A small edge conveyor carries work carriers on two narrow flat belts. This part turns each belt round at the end of its run; 1,200 are needed a year.

Distances are from the rail's face, along the axis:
- The belt is 10 wide and 1.5 thick, and lies from 1.5 to 11.5. Its inner side must run at a radius of 10.
- The belt must not wander off away from the rail. Carriers pass over at belt height, so nothing may reach a radius of 11.5.
- It turns on one 625 ball bearing (5 x 16 x 5), which lies from 4 to 9 on a fixed M5 cap screw with an 8.5 mm head.
- A fixed spacer 12 in diameter fills the first 2.3.
- A carrier of up to 2.5 kg crosses two belts at 0.2 m/s, in a clean, dry hall.

The carrier adds only about 12 N a side to the pull of a small belt, so the fits decide more here than strength. I turn it from 6061 bar and anodise it.

The belt land is 20 mm across and 11 long, half a millimetre more than the belt at each side. At the free end a rim 22 across and 1 thick holds the belt. It stands 1 mm up beside a 1.5 mm belt, so carriers pass 0.5 mm over it.

The bearing seat is bored to 15.99 for a light press and opens at the rim's end. Outside, seat and shoulder can then be turned in one chucking and run true to each other. The shoulder at 4 mm sets the bearing's depth. Its 13 mm hole clears the fixed spacer by 0.5 all round. Over the bearing 2 mm of wall remains, and the screw's head sits mostly inside the bore.

CAD program (FreeCAD, mm):

```python
"""Roller."""

import FreeCAD as App
import Part
from FreeCAD import Vector

LEAD_IN = 0.5
BEARING_SEAT = 15.99
SPACER_SHORT = 4
ROLLER_D = 20
ROLLER_W = 11
BELT_OFF = 1
ROLLER_RIM = (22, 1)


def turned(rows):
    """A body of revolution about z through rows (diameter, z), or (diameter, z, chamfer)."""
    points = []
    for before, row, after in zip(rows[-1:] + rows, rows, rows[1:] + rows[:1]):
        p, *next_to = (Vector(r[0] / 2, 0, r[1]) for r in (row, before, after))
        points += [p + (q - p).normalize() * row[2] for q in next_to] if len(row) > 2 else [p]
    profile = Part.Face(Part.makePolygon(points + points[:1]))
    return profile.revolve(Vector(0, 0, 0), Vector(0, 0, 1), 360)


(rim, rim_t), shoulder, belt = ROLLER_RIM, SPACER_SHORT, BELT_OFF + ROLLER_W
roller = turned([(13, BELT_OFF), (ROLLER_D, BELT_OFF, LEAD_IN), (ROLLER_D, belt), (rim, belt), (rim, belt + rim_t, 0.3),
                 (BEARING_SEAT, belt + rim_t, LEAD_IN), (BEARING_SEAT, shoulder), (13, shoulder)])

result = roller
Part.show(result)
```
